A crossed roller bearing, 130 mm outside and with an outer ring of 109 mm bore, stands 5.5 mm proud of a gearhead's housing, and this part must hold its outer ring down without play and close the front against dust. Measured forward from the housing's joint face, the output turns inside on a Ø101 sealing land from 5.5 to 13 mm; a shaft seal of 101 × 121 × 5 runs there. Twelve M4 screws on Ø138 come through the housing and stand 6 mm out of its face, whose rim is Ø147. The bearing brings 1,550 N of pull and 690 Nm of tilt, and the joint must hold grease. Yearly need: 600.

Tilt puts 4 × 690 / (12 × 0.138) = 1,670 N on the worst screw, so the threads are cut in steel: 42CrMo4, turned from tube and blackened. They are 7.1 mm deep and blind, so the front stays closed.

The cap must press the bearing and still close on the housing. Its inner ledge is therefore set to nip the outer ring by 0.03 mm, and the joint face is ground to get there. The housing already centres the bearing, so the cap's bore is 0.1 mm wider than the bearing and does not fight it.

The seal sits in a Ø121 pocket, 5 mm deep, flush with the front face and wholly over the sealing land. The cap is 12 mm long. A cavity round the bearing, 0.9 mm wide and 1 mm deep, takes sealant at the joint.

The part in OpenSCAD (millimetres):

```openscad
// Bearing cap. The housing's joint face lies at z = 26.5, and forward is toward -z.

$fn = 96;
TURNED_FN = 240;
FILLET_STEPS = 6;
eps = 0.01;

C02 = ["chamfer", 0.2];
C03 = ["chamfer", 0.3];
R04 = ["radius", 0.4];
PITCH = 0.7;  // M4, ISO metric coarse
DRILL_POINT = 140;
CAP_D = 147;
CAP_CHAMFER = 3.5;
FACE_Z = 14.5;
SEAM_Z = 26.5;
RIM_PCD = 138;
CAP_SCREWS = 12;
CAP_SCREW_START = 15;
CAP_SCREW_M = 4;
CAP_TAP_DEPTH = 7.1;
CAP_NIP = 0.03;
CAP_PLAY = 0.1;
RACE_CLEAR_D = 118;
// ring cavity round the bearing, at the joint face
SEALANT_W = 0.9;
SEALANT_DEPTH = 1;
BEARING_OD = 130;
BEARING_W = 16;
BEARING_Z = 29;
BEARING_FRONT = BEARING_Z - BEARING_W / 2;
SEAL_OD = 121;
SEAL_W = 5;

// Outlines as [diameter, z, edge]
CAP_OUTSIDE = [
    [CAP_D, FACE_Z, ["chamfer", CAP_CHAMFER]],
    [CAP_D, SEAM_Z, C03]
];
CAP_FRONT_BORE = [
    [SEAL_OD, FACE_Z, C03],
    [SEAL_OD, FACE_Z + SEAL_W, R04],
    [RACE_CLEAR_D, FACE_Z + SEAL_W, C02]
];
CAP_REAR_BORE = [
    [RACE_CLEAR_D, BEARING_FRONT + CAP_NIP, C02],
    [BEARING_OD + CAP_PLAY, BEARING_FRONT + CAP_NIP, R04],
    [BEARING_OD + CAP_PLAY, SEAM_Z - SEALANT_DEPTH, C03],
    [BEARING_OD + 2 * SEALANT_W, SEAM_Z - SEALANT_DEPTH, R04],
    [BEARING_OD + 2 * SEALANT_W, SEAM_Z, undef]
];

function reversed(list) = [for (i = [len(list) - 1 : -1 : 0]) list[i]];
function point(corner) = [corner[0] / 2, corner[1]];
function unit(v) = v / norm(v);

// The points of a square corner p, with u and v the directions to its neighbours.
function worked_corner(p, u, v, edge) =
    is_undef(edge) ? [p]
    : edge[0] == "chamfer" ? [p + edge[1] * u, p + edge[1] * v]
    : [for (i = [0 : FILLET_STEPS])
        let (a = 90 * i / FILLET_STEPS)
        p + edge[1] * (u * (1 - sin(a)) + v * (1 - cos(a)))];

// The half section of a turned piece, from its outer and inner outline.
module section(outside, inside) {
    corners = concat(outside, reversed(inside));
    n = len(corners);
    polygon([
        for (i = [0 : n - 1])
            let (
                p = point(corners[i]),
                u = unit(point(corners[(i + n - 1) % n]) - p),
                v = unit(point(corners[(i + 1) % n]) - p)
            )
            each worked_corner(p, u, v, corners[i][2])
    ]);
}

// A blind tapped hole is drilled 1.6 pitches deeper than its thread.
function drill_depth(tap_depth) = round((tap_depth + 1.6 * PITCH) * 10) / 10;

// A flat-bottomed hole from z = 0 down, as a body to take away.
module plain_hole(d, depth) {
    translate([0, 0, -depth])
        cylinder(d = d, h = depth + eps);
}

// The same with a drill's point below it.
module drilled_hole(d, depth) {
    tip = d / 2 / tan(DRILL_POINT / 2);
    rotate_extrude()
        polygon([[0, -depth - tip], [d / 2, -depth], [d / 2, eps], [0, eps]]);
}

module tapped_hole(m, depth) {
    plain_hole(m, depth);
    drilled_hole(m - PITCH, drill_depth(depth));
}

module cap() {
    difference() {
        rotate_extrude($fn = TURNED_FN)
            section(CAP_OUTSIDE, concat(CAP_FRONT_BORE, CAP_REAR_BORE));
        for (k = [0 : CAP_SCREWS - 1])
            rotate([0, 0, CAP_SCREW_START + 360 * k / CAP_SCREWS])
                translate([RIM_PCD / 2, 0, SEAM_Z])
                    tapped_hole(CAP_SCREW_M, CAP_TAP_DEPTH);
    }
}

cap();
```
